- Purpose: carry a side brush's motor cradle from the upright pivot that lets the brush swing aside. Two per sweeper, 600 a year.
- Datum: x from the machine's middle, y ahead of the rear axle, z above the floor.
- Pivot block: steel, 31.75 square, centred on x 376.8; front face at y 900.9, from z 341 to 399. A lever plate surrounds it from z 393 up.
- Cradle: its side wall has an inner face at x 381.5 and two curved slots for M8 bolts. At the brush's normal lean these cross y 981.5, z 221.1 and y 995.4, z 238.2.
- Motor: reaches out to x 366 beside the cradle wall.
- Swing: the brush's axis is at x 335, inside the pivot, so a push from ahead swings the head inward, up to a stop at 35°.
- Load: 1,160 N rearward at z 130, if the brush disc meets a post head-on.
- Grit and spray.

There are 15.5 mm between motor and cradle wall, so the link is a flat plate standing on edge. I use 9.53 mm S355, which lies against the wall and leaves 6 mm to the motor.

The push bends it in its own plane. At the weld it is 47 mm deep: 1,160 N × 236 mm / 3,510 mm³ gives some 78 MPa, against a yield of 355. With the head swung to its stop, the push also twists the plate and bends it sideways. Across the plate it comes to 1,160 N × sin 35° = 665 N, and acts 260 mm from the narrowest section, 46 mm wide just below the weld: 665 N × 260 mm / 696 mm³ gives 248 MPa. Bending in its own plane adds 64. That makes 312 MPa. It is a third over the 235 at which S235 yields, so in that steel the plate takes a set. S355 stays 43 MPa under its yield at the same thickness, which is why I use it; the swung push is still to be tested.

Its straight rear edge, from z 343 to 390, is welded to the pivot block, and ends 3 mm below the lever plate. From there it slopes down and forward to a broad foot round the two bolts.

The bolts thread into the plate, since a nut would foul the motor. The cradle's slots do the adjusting. The plate is laser cut, flat and the same for left and right. After welding it is painted against the spray, with its threads masked.

The part in build123d (millimetres):

```python
"""Head link. It leads from the pivot block down to the cradle.

x = 0 is the middle of the plate's thickness, which lies 376.8 from the machine's middle; y and z are the machine's.
The plate is S355: in S235 it takes a set when the brush is pushed at the stop of its swing.
"""

import math
from build123d import *

CUT = Mode.SUBTRACT
T10 = 9.53
ARM_X = 372
BRUSH_Y = 982
BRUSH_R = 230
BRUSH_LEAN = 4
SLOT_AT = (-40, 168)
SLOT_RADII = (44, 66)
SLOT_ANGLES = (30, 55, 72)
PIVOT = (ARM_X + T10 / 2, 885)
PIVOT_Z = 400
PIVOT_BAR = 31.75
PIVOT_PIN = (16, 60)
LEVER_Z = 393


def outline(points):
    """A flat face through corners (u, v) or (u, v, radius)."""
    corners, legs = [Vector(*p[:2]) for p in points], []
    for k, (point, here) in enumerate(zip(points, corners)):
        back, on = (corners[k - 1] - here).normalized(), (corners[(k + 1) % len(corners)] - here).normalized()
        if len(point) > 2:
            half = math.radians(back.get_angle(on)) / 2
            run = point[2] / math.tan(half)
            legs.append([here + back * run, here + (back + on).normalized() * (point[2] / math.sin(half) - point[2]), here + on * run])
        else:
            legs.append([here])
    edges = []
    for leg, after in zip(legs, legs[1:] + legs[:1]):
        if len(leg) > 1:
            edges.append(Edge.make_three_point_arc(*leg))
        edges.append(Edge.make_line(leg[-1], after[0]))
    face = Face(Wire(edges))
    return face if face.normal_at().Z > 0 else -face


def polar(radius, angle, centre=(0, 0)):
    return centre[0] + radius * math.cos(math.radians(angle)), centre[1] + radius * math.sin(math.radians(angle))


def punch(spots, d):
    """Round holes in the sketch that is being drawn."""
    with Locations(*spots):
        Circle(d / 2, mode=CUT)


BRUSH_FRAME = Pos(0, BRUSH_Y, BRUSH_R * math.sin(math.radians(BRUSH_LEAN)) + 0.5) * Rot(-BRUSH_LEAN, 0, 0)
CRADLE_BOLTS = [tuple((BRUSH_FRAME * Pos(0, *polar(r, SLOT_ANGLES[1], SLOT_AT))).position)[1:] for r in SLOT_RADII]

face, top, foot = PIVOT[1] + PIVOT_BAR / 2, LEVER_Z - 3, PIVOT_Z - PIVOT_PIN[1] + 3
y, z = (sum(pair) / 2 for pair in zip(*CRADLE_BOLTS))
with BuildPart() as link_:
    with BuildSketch(Plane.YZ):
        add(outline([(face, foot), (y - 22, z - 24, 24), (y + 40, z + 4, 24), (face + 24, top, 20), (face, top)]))
        punch(CRADLE_BOLTS, 8)
    extrude(amount=T10 / 2, both=True)

result = link_.part
```
